- Closes the middle of a pool robot's wheel over the axle screw. A dealer takes it off to change the wheel and puts it back.
- Seat in the wheel's cover: a 26 mm hole through 3.4 mm of plastic, at the bottom of a recess 31.8 mm wide and 1 mm deep. Datum: the bottom of that recess, z outward.
- Screw head behind it: 9.5 mm wide, top at z -0.3.
- The tyre's side lies at z 3.3; the cap must stay inside it.
- No load but fingers and pool water; no tools to fit it.
- 120,000 a year.

A cap that comes off and goes back calls for a snap in a tough plastic, so it is PP, injection moulded.

A hollow neck of 25.8 mm passes the hole, and a bead of 26.5 mm springs out behind it. A closed neck with a wall of 1.6 mm and a bead of 26.8 mm would take some 400 N to push in, where a thumb gives about 100 N. So the neck's wall is 1 mm, and eight slots 3 mm wide, from its end up to the head, part it into fingers 6.7 mm wide. On the way in the bead bends each finger by 0.25 mm on a length of 3.7 mm: a strain of 1.5 x 1 x 0.25 / 3.7² = 2.7 %, which PP stands repeatedly. With a modulus of 1300 MPa that takes 10.8 N a finger, 86 N in all. The neck's end is tapered by 21° to start by hand; with a friction of 0.3 the push is 0.77 x 86 N, about 70 N. Two jaws in the mould form the neck behind the bead, and ribs on the core form the slots.

The head is 31 mm wide and 2.8 mm high. That keeps it 0.5 mm inside the tyre's side, yet 1.8 mm proud of the recess. Its underside is hollowed by 0.2 mm, which leaves 0.5 mm over the screw.

The dealer takes the cap off with a small screwdriver. A square back on the bead would lock behind the hole, so the back slopes at 45°, and a straight pull takes 1.86 x 86 = 160 N. The head's edge lies on the bottom of the recess, where no blade would get under it, so it has a notch 8 mm wide, 2 mm deep and 1.8 mm high, which leaves 0.8 mm for a blade over the recess's rim. Lifted there, the cap tips about its far edge, and about half the pull, 80 N, is enough. The tyre stands higher than the rim and keeps the handle from being pressed down, so the dealer twists the blade: one 3.5 mm wide and 0.6 mm thick, with one edge on the rim and the other under the head, gives that with 80 x 3.5 = 280 N mm, about 0.3 N m, which is easy by hand. One of the jaws forms the notch.

CAD program (CadQuery, mm):

```python
"""Hub cap. The bottom of the recess, the brief's datum, lies at z = 41 here; z points outward."""

import cadquery as cq

COVER_FACE = 40
COVER_T = 2.4
CAP_R, CAP_HOLE_R = 15.5, 13
NECK_T, BEAD, SLOTS, SLOT_W = 1, 0.35, 8, 3  # the slots part the neck into fingers, so that a thumb pushes it in
NOTCH_W, NOTCH_D, NOTCH_H = 8, 2, 1.8  # lets a blade under the head's edge, over the recess's rim

seat, under, r = COVER_FACE + 1, COVER_FACE - COVER_T - 0.05, CAP_HOLE_R - 0.1

# the bead's back slopes at 45 degrees, so that the cap comes off again
cap = (
    cq.Workplane("XZ")
    .polyline([
        (0, seat + 0.2), (r - NECK_T, seat + 0.2), (r - NECK_T + 0.1, under - 2.2), (r - 0.3, under - 2.2),
        (r + BEAD, under - 0.5), (r + BEAD, under + 0.1 - BEAD), (r, under + 0.1), (r, seat),
        (CAP_R, seat), (CAP_R - 0.2, seat + 2.8), (CAP_R - 3, seat + 2.8), (CAP_R - 4, seat + 2.1), (0, seat + 2.6),
    ])
    .close()
    .revolve(360, (0, 0, 0), (0, 1, 0))
)
# the dished top's rim, then the head's outer edge
cap = (
    cap.edges("%CIRCLE")
    .filter(lambda e: e.Center().z > seat + 2 and e.radius() < CAP_R - 1)
    .fillet(1)
)
cap = cap.faces(">Z").edges(cq.selectors.RadiusNthSelector(-1)).fillet(1.2)

slot = (
    cq.Workplane("XZ")
    .polyline([(-SLOT_W / 2, seat), (SLOT_W / 2, seat), (SLOT_W / 2 + 0.1, under - 3), (-SLOT_W / 2 - 0.1, under - 3)])
    .close()
    .extrude(CAP_HOLE_R + 1, both=True)
)
for k in range(SLOTS // 2):  # each cut makes two slots, which widen toward the neck's end for draft
    cap = cap.cut(slot.rotate((0, 0, 0), (0, 0, 1), 360 * k / SLOTS))

notch = cq.Workplane("XY", origin=(CAP_R - NOTCH_D, 0, seat - 1)).box(
    NOTCH_D + 1, NOTCH_W, NOTCH_H + 1, centered=(False, True, False)
)

result = cap.cut(notch)
```
